The front ball bearing of a motor, 47 mm outside and 14 mm wide, sits in a flange and stands 0.2 mm proud of it. Something must hold its outer ring against 147 N of rearward thrust from the shaft. The inner ring, 28.6 mm across, and a 26 mm shaft collar turn inside it at up to 5,000 rpm.

Three M3 screws come through the flange from the front on a 58 mm circle, at 90°, 210° and 330°, and end 3 mm behind the bearing. There is no access from behind. The surrounding bore is 71 mm, and the stator's resin begins 3.7 mm behind the bearing. 20,000 motors a year each need one.

With no room for a nut or a tool behind, the piece has to carry the threads itself. A flat ring does that: pierced and blanked from 3 mm DC01, tapped M3 in a jig and zinc-plated. Three millimetres is six turns of thread for a share of 147 / 3 = 49 N a screw, and it leaves 0.7 mm to the resin.

The 41 mm bore overlaps the bearing's outer ring by 3 mm all round, yet stays 6.2 mm clear of the inner ring. The outside is 68 mm, which gives the threads 3.5 mm of metal to the rim and 1.5 mm of air to the surrounding bore.

The model, in CadQuery:

```python
"""Bearing retainer. Clamps the front bearing's outer ring."""

import math
import cadquery as cq

FACE_PCD = 58
FACE_ANGLES = (90, 210, 330)
RETAINER_D, RETAINER_BORE, RETAINER_T = 68, 41, 3


def on_circle(diameter, angles):
    return [
        (diameter / 2 * math.cos(math.radians(a)), diameter / 2 * math.sin(math.radians(a)))
        for a in angles
    ]


FACE_SCREWS = on_circle(FACE_PCD, FACE_ANGLES)


def ring(outside, bore, length):
    return cq.Workplane("XY").circle(outside / 2).circle(bore / 2).extrude(length)


retainer = ring(RETAINER_D, RETAINER_BORE, RETAINER_T).cut(
    cq.Workplane("XY").pushPoints(FACE_SCREWS).circle(3 / 2).extrude(RETAINER_T)
)

result = retainer
```
